Turning output of a robot reducer: 2,900 N m peak, 4,000 a year. z is up from the forearm face.

- Forearm: 100 mm spigot, twelve M14 screws on a 146 circle.
- Lip seal, 170 bore, z 6 to 19.
- 10 mm balls on a 171 circle at z 41.5, pressing inward and down at 45°; 14 kN.
- Taper bearing cup 62 × 12, back at z 33, its load turning with the shaft. End cap 62 × 8, top at z 29. An 80 mm washer spins at z 50.5 to 52.5.
- Two discs orbit by 1.1 mm between z 52.5 and 82.5. Windows 17.2 wide on a 138 circle, at 40°, 140°, 220° and 320° (end centres ±10°), let this part reach a plate above, held by eight M6 screws and four 8 mm dowels.
- Ten 12 mm pins, held tight from z 42.5 up, on a 123 circle at 11°, 68.5°, 90°, 111.5°, 169° and half a turn on.

Everything meets in this piece, so I make it one 42CrMo4 forging with its four posts standing on it. That saves a joint in the torque path. The posts are 14 wide: in a 17.2 window with a 1.1 orbit they keep 0.5 clear above their rounded feet. Each has two M6 threads and a dowel hole in its top.

The ball raceway, radius 5.15, and the 170 seal track are induction-hardened and ground in the flange itself, so no separate inner ring is needed. The cup's seat is 61.96, a press, because a load that turns with the shaft would make a loose cup creep. A recess 82 across and 3 deep clears the washer.

The pin holes are 11.97 and 10.8 deep, and take the lowest 10 mm of each pin in a press. Flange and plate are screwed together and reamed for the dowels in one pass, then stay a pair. The M14 threads are 21 deep, one and a half diameters.

The part in CadQuery (millimetres):

```python
"""Output flange."""

import math
import cadquery as cq

LEAD = 0.5  # chamfer on pilots, bores and handled edges
BREAK = 0.3  # chamfer on small edges and hole mouths
ROOT_R = 0.5  # radius in the corners of hardened and moulded pieces
PIN_PRESS = 0.02  # holes that grip a dowel pin are finished so much under size
M6 = (6, 1, 5)  # diameter, pitch, tap drill
M14 = (14, 2, 12)
RIM_EDGE = 1
SEAL_D = 170
BALL_CIRCLE = 171
BALL_D = 10
BALL_SPAN = 52
RACE_R, CONTACT_ANGLE = 5.15, 45
RACE_SHIFT = (RACE_R - BALL_D / 2) * math.cos(math.radians(CONTACT_ANGLE))  # how far a groove's centre lies off the ball's, each way
INNER_RACE_D = BALL_CIRCLE - 2 * (RACE_R - RACE_SHIFT)
DISC_T = 13.9
DISC_PLAY = 0.1
SPACER_T = 2
STACK_H = 2 * (DISC_T + DISC_PLAY) + SPACER_T
DRIVE_CIRCLE, DRIVE_ANGLES = 123, (11, 68.5, 90, 111.5, 169, 191, 248.5, 270, 291.5, 349)
DRIVE_PIN_D = 12
DRIVE_PIN_SEAT = 10
PIN_ROOM = 0.8
FLANGE_H, FLANGE_NOSE_D, FLANGE_NOSE_H = 52.5, 166, 5  # the nose centres the sleeve over which the DIN 3760 lip seal is fitted
RECESS_D, RECESS_DEPTH = 100, 20  # centres the driven link
OUTPUT_CIRCLE, OUTPUT_HOLES, OUTPUT_THREAD_L = 146, 12, 21
CAP_SEAT_Z = 29
SHOULDER_D = 56
POST_CIRCLE, POST_ANGLES, POST_SCREW_ANGLE = 138, (40, 140, 220, 320), 10
POST_W = 14
POST_THREAD_L = 15
POST_DOWEL_D = 8
POST_DOWEL_DEPTH = 14
FLANGE_PIN_D = DRIVE_PIN_D - 0.03  # 0.012 to 0.048 tight
RELIEF_D, RELIEF_H = 82, 3  # room for the thrust washer
BEARING_OD = 62
BEARING_W = 15
CUP_SEAT_D = BEARING_OD - 0.04
WASHER_H = 4.5
MIDDLE_Z = FLANGE_H + STACK_H / 2
LOWER_BALL_Z = MIDDLE_Z - BALL_SPAN / 2
POST_TOP_Z = FLANGE_H + STACK_H
LOWER_CUP_Z = FLANGE_H - WASHER_H - BEARING_W


def polar(radius, angle):
    return radius * math.cos(math.radians(angle)), radius * math.sin(math.radians(angle))


def on_circle(circle, angles):
    """Points on a circle of this diameter."""
    return [polar(circle / 2, angle) for angle in angles]


def evenly(count, first=0):
    """Evenly spaced angles; first is counted in pitches."""
    return [(k + first) * 360 / count for k in range(count)]


DRIVE_POINTS = on_circle(DRIVE_CIRCLE, DRIVE_ANGLES)
OUTPUT_POINTS = on_circle(OUTPUT_CIRCLE, evenly(OUTPUT_HOLES, 0.5))
POST_DOWEL_POINTS = on_circle(POST_CIRCLE, POST_ANGLES)
POST_SCREW_POINTS = on_circle(POST_CIRCLE, [angle + side * POST_SCREW_ANGLE for angle in POST_ANGLES for side in (-1, 1)])


def race_rise(across):
    """How far from the balls' plane a raceway ends, at a shoulder this far from the middle of its groove."""
    return math.sqrt(RACE_R**2 - across**2) - RACE_SHIFT


FLANGE_RACE_RISE = race_rise((BALL_CIRCLE - SEAL_D) / 2 + RACE_SHIFT)


def drilled_depth(pitch, length):
    """A blind tapped hole is drilled three pitches deeper than its thread."""
    return length + 3 * pitch


def bored(piece, place, points, d, depth):
    """Holes with a broken mouth, down from the workplane."""
    return piece.copyWorkplane(place).pushPoints(points).cskHole(d, d + 2 * BREAK, 90, depth)


def tapped(piece, place, points, thread, length):
    """Blind tapped holes with a broken mouth, down from the workplane."""
    d, pitch, core = thread
    piece = bored(piece, place, points, d, length)
    return piece.copyWorkplane(place).pushPoints(points).hole(core, drilled_depth(pitch, length))


def post(width):
    """A post with the outline of a curved slot on the posts' circle, at angle 0."""
    inner, outer = (POST_CIRCLE - width) / 2, (POST_CIRCLE + width) / 2
    return (
        cq.Workplane("XY", origin=(0, 0, FLANGE_H))
        .moveTo(*polar(outer, -POST_SCREW_ANGLE))
        .threePointArc((outer, 0), polar(outer, POST_SCREW_ANGLE))
        .tangentArcPoint(polar(inner, POST_SCREW_ANGLE), relative=False)
        .threePointArc((inner, 0), polar(inner, -POST_SCREW_ANGLE))
        .tangentArcPoint(polar(outer, -POST_SCREW_ANGLE), relative=False)
        .close()
        .extrude(STACK_H)
    )


def at_post_foot(edge):
    """Whether a post stands on the flange along this edge."""
    middle = edge.positionAt(0.5)
    return abs(edge.Center().z - FLANGE_H) < 0.01 and abs(math.hypot(middle.x, middle.y) - POST_CIRCLE / 2) < POST_W / 2 + 0.1


top, relief = FLANGE_H, FLANGE_H - RELIEF_H
flange = (
    cq.Workplane("XZ")
    .moveTo(RECESS_D / 2 + RIM_EDGE, 0)
    .lineTo(FLANGE_NOSE_D / 2, 0)
    .lineTo(SEAL_D / 2, FLANGE_NOSE_H)
    .lineTo(SEAL_D / 2, LOWER_BALL_Z - FLANGE_RACE_RISE)
    .radiusArc((INNER_RACE_D / 2, LOWER_BALL_Z + RACE_SHIFT), RACE_R)
    .lineTo(INNER_RACE_D / 2, top)
    .lineTo(RELIEF_D / 2 + BREAK, top)
    .lineTo(RELIEF_D / 2, top - BREAK)
    .lineTo(RELIEF_D / 2, relief + ROOT_R)
    .radiusArc((RELIEF_D / 2 - ROOT_R, relief), ROOT_R)
    .lineTo(CUP_SEAT_D / 2 + LEAD, relief)
    .lineTo(CUP_SEAT_D / 2, relief - LEAD)
    .lineTo(CUP_SEAT_D / 2, LOWER_CUP_Z)
    .lineTo(SHOULDER_D / 2, LOWER_CUP_Z)
    .lineTo(SHOULDER_D / 2, CAP_SEAT_Z)
    .lineTo(BEARING_OD / 2, CAP_SEAT_Z)
    .lineTo(BEARING_OD / 2, RECESS_DEPTH + RIM_EDGE)
    .lineTo(BEARING_OD / 2 + RIM_EDGE, RECESS_DEPTH)
    .lineTo(RECESS_D / 2 - ROOT_R, RECESS_DEPTH)
    .radiusArc((RECESS_D / 2, RECESS_DEPTH - ROOT_R), ROOT_R)
    .lineTo(RECESS_D / 2, RIM_EDGE)
    .close()
    .revolve(360, (0, 0, 0), (0, 1, 0))
)
for angle in POST_ANGLES:
    flange = flange.union(post(POST_W).rotate((0, 0, 0), (0, 0, 1), angle))
flange = flange.edges().filter(at_post_foot).fillet(ROOT_R)
flange = flange.faces(">Z").edges().chamfer(BREAK)

post_tops = cq.Workplane("XY", origin=(0, 0, POST_TOP_Z))
flange_top = cq.Workplane("XY", origin=(0, 0, top))
underside = cq.Workplane(cq.Plane(origin=(0, 0, 0), xDir=(1, 0, 0), normal=(0, 0, -1)))
flange = tapped(flange, post_tops, POST_SCREW_POINTS, M6, POST_THREAD_L)
flange = bored(flange, post_tops, POST_DOWEL_POINTS, POST_DOWEL_D - PIN_PRESS, POST_DOWEL_DEPTH)
flange = bored(flange, flange_top, DRIVE_POINTS, FLANGE_PIN_D, DRIVE_PIN_SEAT + PIN_ROOM)
flange = tapped(flange, underside, OUTPUT_POINTS, M14, OUTPUT_THREAD_L)

result = flange
```
